The base of a six-legged motion platform is a flat triangle with cut corners, lying on a 6 mm deck, and this straight member ties two of the corners: at each end it meets a solid bar 30 mm wide and 40 mm high at 120°, the centrelines crossing 952 mm from its middle. From each corner two 11.6 mm and two 8 mm motor cables arrive along its outer side, about 900 mm from the middle, and must reach the inside of the triangle protected from feet, where a cable cover meets the member 210 mm to one side of the middle. If the floor anchors held nothing, the legs would pull it with about 11 kN; 12 are needed a year, for indoor use.

A tie that must also protect cables is best made as a tube, so the cables run inside it. I take 30 × 40 × 4 mm S235 tube, matching the corner bars. Its 22 × 32 mm inside holds one corner's four cables two by two, 19.6 mm wide and 23.2 mm high.

The ends are sawn at 30° to mitre with the bars. Cables enter through milled slots in the outer wall, 810 mm either side of the middle, and leave through one in the inner wall at 178 mm, beside the cable cover. Each slot is 100 mm long, so a cable can slant in. It is 28 mm high, which is all the flat between the tube's corner radii.

A slot leaves about 356 mm² of steel, so 11 kN gives 31 MPa direct stress, plus some bending because one wall is cut. An M5 hole at 895 mm on each side takes a clip that holds the cables just before they enter.

The model, in FreeCAD:

```python
"""Front rail."""

import math
import FreeCAD as App
import Part
from FreeCAD import Vector

SIN60, TAN30 = math.sin(math.radians(60)), math.tan(math.radians(30))
DECK_T, BASE_SIDE, BASE_END = 6, 706, 1185  # deck; sides and cut corners, from the middle
RAIL_W, RAIL_H, RAIL_WALL, RAIL_R = 30, 40, 4, 6  # EN 10210 tube
RAIL_HALF = (BASE_END - RAIL_W / 2 - (BASE_SIDE - RAIL_W / 2) / 2) / SIN60
BRACE_AT = 520  # the cable cover's middle line, from the triangle's middle
JUNCTION = (BRACE_AT - (BASE_SIDE - RAIL_W) / 2) / SIN60  # where the cable cover meets the rails, from their middles
ENTRY_AT, CABLE_SLOT = 810, (100, 28)  # cable slots in the rails' outer walls
OUTLET_AT = JUNCTION - 32  # and in their inner walls, at the cable cover's open side
CLIP_AT, CLIP_SCREW_Z = 895, 15


def rounded(box, length, radius):
    """The box with its four edges of the given length rounded."""
    return box.makeFillet(radius, [e for e in box.Edges if abs(e.Length - length) < 1e-4])


def mitred(width, height, wall, radius, half):
    """A rectangular tube or bar along x, cut at 30 degrees at both ends; its long side is toward -y."""
    end = half + width
    tube = Part.makeBox(2 * end, width, height, Vector(-end, -width / 2, -height / 2))
    if wall:
        inside = Part.makeBox(2 * end, width - 2 * wall, height - 2 * wall, Vector(-end, wall - width / 2, wall - height / 2))
        tube = rounded(tube, 2 * end, radius).cut(rounded(inside, 2 * end, radius - wall))
    outline = Part.makePolygon([
        Vector(-half - width * TAN30, -width, -height),
        Vector(half + width * TAN30, -width, -height),
        Vector(half - width * TAN30, width, -height),
        Vector(-half + width * TAN30, width, -height),
        Vector(-half - width * TAN30, -width, -height),
    ])
    return tube.common(Part.Face(outline).extrude(Vector(0, 0, 2 * height)))


SLOT_R = 6
FRONT_SLOTS = [(-ENTRY_AT, -1), (ENTRY_AT, -1), (OUTLET_AT, 1)]
FRONT_CLIPS = (-CLIP_AT, CLIP_AT)

rail = mitred(RAIL_W, RAIL_H, RAIL_WALL, RAIL_R, RAIL_HALF)
slot_l, slot_h = CABLE_SLOT
for x, wall in FRONT_SLOTS:
    slot = Part.makeBox(slot_l, RAIL_W, slot_h, Vector(x - slot_l / 2, min(0, wall * RAIL_W), -slot_h / 2))
    rail = rail.cut(rounded(slot, RAIL_W, SLOT_R))
for x in FRONT_CLIPS:
    # M5 for a cable clip
    rail = rail.cut(Part.makeCylinder(5 / 2, RAIL_W, Vector(x, 0, CLIP_SCREW_Z - DECK_T - RAIL_H / 2), Vector(0, -1, 0)))

result = rail
Part.show(result)
```
